Each side of the chassis carries a folding outrigger arm between two parallel lugs welded to the side wall. Like the hinge, they lean 4°, falling toward the front. I need a piece that stiffens the wall between those lugs and also stops the arm when it folds back.

Measure from the hinge axis. The wall's outer face is 57 mm inboard. The lugs' facing sides are 63 mm apart. Folded, the arm points straight back and its flat inner side lies 30 mm inboard. The arm's tail sweeps a 47 mm radius, and the lugs are wide enough to cover the piece up to 150 mm behind the axis. With the caster standing alone, the lugs bring about 5 kN·m into the wall. Folding is by hand, so expect slams. Outdoor use; 400 a year.

One small plate can do both jobs if it stands across the gap, square to the lugs and to the wall. I cut it by laser from 12 mm S355 and weld it to the wall and to both lugs.

Its height is the full 63 mm between the lugs, so it ties them together and ribs the wall where the outrigger's moment comes in. Its width is 57 − 30 = 27 mm, which puts its free edge exactly where the folded arm's side comes to rest. The arm meets a 12 mm wide edge over most of its height, and the blow goes straight through the plate into the wall.

The edges stay plain. There is no separate buffer or stop screw to lose or set.

The model, in FreeCAD:

```python
"""Lug web. It ribs the side wall between the two lugs; the folded arm stops on it.

Drawn flat: x is its width, square to the wall, y its height along the hinge axis, z its thickness, toward the front.
The origin is the middle of its rear face, 43.5 inboard of the hinge axis and 82 behind it.
"""

import FreeCAD as App
import Part
from FreeCAD import Vector

PLATE = 12
BODY_HALF = 298
TUBE = (60, 60, 4)
OUTRIGGER_AT = (355, 325)
OUTRIGGER_GAP = TUBE[1] + 3
LUG_ROOT = BODY_HALF - OUTRIGGER_AT[0]

LUG_WEB_W = -LUG_ROOT - TUBE[0] / 2

result = Part.makeBox(LUG_WEB_W, OUTRIGGER_GAP, PLATE, Vector(-LUG_WEB_W / 2, -OUTRIGGER_GAP / 2, 0))
Part.show(result)
```
